Grippers are bolted to this end face of a robot arm and changed often. It passes their load to a force sensor behind it.

Depths in mm from the tool face:
- Tool side: ISO 9409-1-50-4-M6: Ø63 h8, recess Ø31.5 H7, four M6 on Ø50, one 6 H7 pin hole at 0°.
- Sensor hub: Ø25, bore Ø8, face at 17.75. Four M4 screws come from behind on Ø18, at 30°, 150°, 210° and 330°, and a 2.5 mm dowel at 65°. Two stud ends at 90° and 270° may stand proud.
- Sensor ring: Ø47 to Ø59, level with the hub, with six screw heads Ø4.5 × 2.5 on Ø52.6, from 30° every 60°. Thin spokes join it to the hub and must survive a crash.
- Housing round the sensor: bore Ø59, rim at 10.75; no contact in normal use. IP54.
- Load: 3 kg, up to 133 mm out. 2,500 a year.

The sensor reads true only if all load goes through its hub. So this flange, turned from 7075-T6 bar, rests on the hub alone. A Ø7.96 pilot centres it and a dowel sets its angle.

Opposite the sensor's ring, six pads stand 0.08 mm off. The held load, 133 + 18 mm from the hub's face, tilts the flange with 3 × 9.81 × 0.151 = 4.4 N m. The pads should touch only from about 15 N m, an estimate to be tested, and then spare the spokes. Slots 6 mm wide and 3 mm deep clear the screw heads between them.

A Ø58.2 spigot enters the housing without touching it, and the rim stays 0.75 mm away. A groove of Ø55.8 squeezes a 2 mm O-ring to 1.6 mm for IP54. Its friction adds a small error to the reading.

Frequent tool changes would wear aluminium threads, so the M6 threads are steel inserts in M8 × 1 holes. They sit 0.2 mm below the face, so the tool bears on the flange.

The model, in CadQuery:

```python
"""Tool flange. z points towards the tool: the tool face is at z = 45.75, the face on the sensor's hub at z = 28."""

from math import cos, radians, sin
import cadquery as cq

TOOL_REACH = 92.1
DOWEL, DOWEL_L, PRESS = 2.5, 8, 0.02  # a pressed dowel's hole is reamed this much under size
EDGE = 0.5  # lead-in chamfer
BREAK = 0.3  # on cut edges that a hand or a flat ring meets
FIT = 0.02  # a spigot's play, on the radius
R = 31.5  # housing
HEIGHT = 46.35  # port axis above the output seam

FLANGE_L, FLANGE_BODY, FLANGE_SLIT = TOOL_REACH - HEIGHT, 35, 0.75
ISO_CIRCLE, ISO_RECESS, ISO_DEPTH, ISO_PIN = 25, 15.75, 6.2, 6
INSERT_D, INSERT_SUNK = 8, 0.2  # steel bushes carry the four threads
INSERT_HOLE = 9
ISO_OUTSIDE, ISO_LAND = 31.5 - 0.01, 6.5  # 63 h8, and how far back it runs
SENSOR_Z = 22
SENSOR_T = 6
SENSOR_R = 29.5
SENSOR_RING = 23.5
SENSOR_HUB = 12.5
STOP_GAP = 0.08
STOP_H = 3
STOP_SLOT = 6
SENSOR_CIRCLE = 26.3
HUB_CIRCLE = 9
HUB_PILOT = 4
HUB_ANGLES = (30, 150, 210, 330)
TOOL_POSTS = (90, 270)
HUB_DOWEL_ANGLE = 65
GAUGE_AT = (SENSOR_HUB + SENSOR_RING) / 2
STUD_ROOM = (3.3, 2)  # in the tool flange, under the standoffs' studs


def polar(r, angle):
    return (r * cos(radians(angle)), r * sin(radians(angle)))


SENSOR_ANGLES = range(30, 360, 60)
ISO_BOLTS = [polar(ISO_CIRCLE, 45 + 90 * k) for k in range(4)]
HUB_THREAD = 8.2
SEAL_GROOVE = (27.9, 31.9, 34.5)
HUB_DOWEL = polar(HUB_CIRCLE, HUB_DOWEL_ANGLE)
DOWEL_DEPTH = DOWEL_L / 2 + 1


def tool_plate_outline():
    hub, back, pilot, spigot, r = SENSOR_Z + SENSOR_T, FLANGE_BODY + FLANGE_SLIT, HUB_PILOT - FIT, SENSOR_R - 0.4, R
    land, stop = FLANGE_L - ISO_LAND, hub + STOP_GAP
    return ([(pilot - EDGE, hub - 3), (pilot, hub - 3 + EDGE), (pilot, hub), (GAUGE_AT, hub), (GAUGE_AT + 1, stop), (spigot, stop), (spigot, back),
             (r - BREAK, back), (r, back + BREAK), (r, land - 1.6), (r - 0.6, land - 1), (r - 0.6, land), (ISO_OUTSIDE - BREAK, land), (ISO_OUTSIDE, land + BREAK),
             (ISO_OUTSIDE, FLANGE_L - 1), (ISO_OUTSIDE - 1, FLANGE_L)],
            [(0, hub - 3), (0, FLANGE_L - ISO_DEPTH), (ISO_RECESS, FLANGE_L - ISO_DEPTH), (ISO_RECESS, FLANGE_L - EDGE), (ISO_RECESS + EDGE, FLANGE_L)])


def make_tool_plate():
    outside, inside = tool_plate_outline()
    hub_face = cq.Workplane("XY", origin=(0, 0, SENSOR_Z + SENSOR_T))
    tool_face = cq.Workplane("XY", origin=(0, 0, FLANGE_L))

    plate = cq.Workplane("XZ").polyline(outside + inside[::-1]).close().revolve(360, (0, 0), (0, 1))

    groove_r, groove_foot, groove_top = SEAL_GROOVE
    groove = (
        cq.Workplane("XY", origin=(0, 0, groove_foot))
        .circle(SENSOR_R)
        .circle(groove_r)
        .extrude(groove_top - groove_foot)
    )

    # room over the spokes and the screws' heads; the hub and the stop's pads stay
    room = hub_face.circle(SENSOR_RING).circle(SENSOR_HUB).extrude(STOP_H)
    slots = (
        hub_face.polarArray(SENSOR_CIRCLE, SENSOR_ANGLES[0], 360, len(SENSOR_ANGLES))
        .rect(10, STOP_SLOT)
        .extrude(STOP_H)
    )
    plate = plate.cut(groove).cut(room.union(slots))

    plate = (
        plate.copyWorkplane(tool_face)
        .pushPoints(ISO_BOLTS)
        .cskHole(INSERT_D, INSERT_D + 2 * INSERT_SUNK, 90, INSERT_HOLE)
        .copyWorkplane(tool_face)
        .pushPoints([(ISO_CIRCLE, 0)])
        .cskHole(ISO_PIN, ISO_PIN + 2 * EDGE, 90, ISO_DEPTH + 1)
    )

    threads = hub_face.pushPoints([polar(HUB_CIRCLE, a) for a in HUB_ANGLES]).circle(2).extrude(HUB_THREAD)
    studs = hub_face.pushPoints([polar(HUB_CIRCLE, a) for a in TOOL_POSTS]).circle(STUD_ROOM[0] / 2).extrude(STUD_ROOM[1])
    dowel = hub_face.pushPoints([HUB_DOWEL]).circle((DOWEL - PRESS) / 2).extrude(DOWEL_DEPTH)
    return plate.cut(threads).cut(studs).cut(dowel)


result = make_tool_plate()
```
